Each of a stage's two guides needs a cage that spaces 1.2 mm balls between a 2.98 mm shaft and a race of 5.38 mm bore, 15 mm long; that is 800 cages a year. The race travels 18.5 mm between fixed walls 33.5 mm apart, and the cage rolls half as far. A ring on the shaft takes up the first 2 mm behind the front wall. Part of the cage leaves the race at each end, so the balls must not drop out inwards or outwards, even before assembly. The two guides together carry up to 30 N or a moment of 0.5 N·m, and as many balls as possible should stay loaded at both ends of travel. The cage may creep by small slips but must not limit the normal stroke.

The space between shaft and race is 1.2 mm. A tube of 3.2 mm bore and 5.2 mm outside clears the shaft by 0.11 mm and the race by 0.09 mm. Its length of 19.5 mm, plus 9.25 mm of own travel, leaves 2.75 mm of the 31.5 mm room for creep.

There are 13 rows of six pockets, 1.3 mm apart. Alternate rows are turned by 30°. In line, the 1.25 mm pockets would leave 0.05 mm between rows; staggered, about 0.4 mm remains at the ball circle.

Each pocket is drilled from outside and stops short, so the drill's cone leaves an inner opening of about 1.0 mm that a ball can't pass. After loading, the outer rim is staked to 0.95 mm. That needs a ductile metal, hence C260 brass, turned and then drilled in an indexing jig. The outer end edges are rounded to 0.4 mm.

The part in build123d (millimetres):

```python
"""Ball cage."""

from math import radians, tan
from build123d import *

CAGE_D = 5.2
CAGE_BORE = 3.2
CAGE_L = 19.5
CAGE_R = 0.4
ROWS, ROW_BALLS, ROW_PITCH, FIRST_ROW = 13, 6, 1.3, 1  # staggered
POCKET_D, POCKET_TIP = 1.25, 1.3  # the drill's cone keeps a ball from falling inward
LIP_D, LIP_FROM, LIP_TO = 0.95, 2.4, 2.5  # the staked rim keeps it from falling out
DRILL_CONE = tan(radians(31)) / 2  # height of a 118 degree point, per diameter
ABOVE = (Align.CENTER, Align.CENTER, Align.MIN)
POCKETS = [(360 / ROW_BALLS * (k + row % 2 / 2), FIRST_ROW + ROW_PITCH * row)
           for row in range(ROWS) for k in range(ROW_BALLS)]  # angle, distance from the cage's front
mouth = LIP_D

with BuildPart() as pocket:
    with BuildSketch():
        Polygon((POCKET_TIP, 0), (CAGE_D, 0), (CAGE_D, mouth / 2), (LIP_TO, mouth / 2), (LIP_FROM, POCKET_D / 2),
                (POCKET_TIP + DRILL_CONE * POCKET_D, POCKET_D / 2), align=None)
    revolve(axis=Axis.X)
with BuildPart() as cage:
    Cylinder(CAGE_D / 2, CAGE_L, align=ABOVE)
    fillet(cage.edges().filter_by(GeomType.CIRCLE), CAGE_R)
    Hole(CAGE_BORE / 2)
    with Locations([Location((0, 0, z), angle) for angle, z in POCKETS]):
        add(pocket.part, mode=Mode.SUBTRACT)

result = cage.part
```
